- Keep nine 9.525 mm balls evenly spaced on a 46 mm circle in a greased bearing.
- The balls are already between the rings when this part goes in, from one side only.
- Inner ring: 40 mm outside diameter. Outer ring: 52 mm bore. It should touch neither.
- Seals close the space 6.5 mm to each side of the ball plane.
- It turns at about 600 rpm and carries no bearing load.
- Temperature: -15 to about +80 °C, in lithium grease.
- 50,000 a year.

Entry from one side makes this a crown: a closed ring behind the balls, with two prongs reaching round each. Moulded in PA6-GF30 it is one piece and needs no rivets.

The pockets are 9.7 mm spheres, so the balls turn freely. Their mouths are 9.3 mm, so each prong springs about 0.11 mm as a ball snaps in. The prongs are about 0.8 mm thick at the ball plane and stand free of their neighbours, which lets them flex both here and when they are pulled off the mould's pocket cores.

The back ring starts 5.8 mm behind the ball plane. That leaves 0.7 mm to the seal and 0.95 mm of plastic under each ball. A section 3.4 mm wide, with 1° of draft, stays 1.3 mm clear of both rings.

The part in CadQuery (millimetres):

```python
"""Cage. A crown: a closed back ring, and two prongs that snap over each ball."""

import math

import cadquery as cq

BALLS, BALL_D, PITCH_D = 9, 9.525, 46
CAGE_W, CAGE_BACK, CAGE_WEB, CAGE_TIP, CAGE_DRAFT = 3.4, -5.8, -3, 2.2, 1
POCKET_D, POCKET_MOUTH = 9.7, 9.3  # the mouth snaps over the ball
PRONG_FOOT_D, PRONG_TIP_D, PRONG_ROOT_R = 11.5, 11.2, 1


def circles(body, diameter):
    return body.edges("%CIRCLE").filter(lambda edge: abs(2 * edge.radius() - diameter) < 0.001)


prong = cq.Solid.makeCone(PRONG_FOOT_D / 2, PRONG_TIP_D / 2, CAGE_TIP - CAGE_WEB, pnt=cq.Vector(0, 0, CAGE_WEB))
prongs = (
    cq.Workplane("XY")
    .polarArray(PITCH_D / 2, 0, 360, BALLS)
    .eachpoint(lambda loc: prong.moved(loc), combine=True)
)
cage = (
    cq.Workplane("XY", origin=(0, 0, CAGE_BACK))
    .circle(PITCH_D / 2 + PRONG_FOOT_D)
    .extrude(CAGE_WEB - CAGE_BACK)
    .union(prongs)
)
cage = circles(cage, PRONG_FOOT_D).fillet(PRONG_ROOT_R)

tip_w = CAGE_W - 2 * (CAGE_TIP - CAGE_BACK) * math.tan(math.radians(CAGE_DRAFT))
ring = (
    cq.Workplane("XZ")
    .polyline([
        (PITCH_D / 2 - CAGE_W / 2, CAGE_BACK),
        (PITCH_D / 2 + CAGE_W / 2, CAGE_BACK),
        (PITCH_D / 2 + tip_w / 2, CAGE_TIP),
        (PITCH_D / 2 - tip_w / 2, CAGE_TIP),
    ])
    .close()
    .revolve(360, (0, 0, 0), (0, 1, 0))
)
cage = cage.intersect(ring)

balls = cq.Workplane("XY").polarArray(PITCH_D / 2, 0, 360, BALLS).sphere(POCKET_D / 2)
mouths = (
    cq.Workplane("XY")
    .polarArray(PITCH_D / 2, 0, 360, BALLS)
    .circle(POCKET_MOUTH / 2)
    .extrude(BALL_D)
)

result = cage.cut(balls).cut(mouths)
```
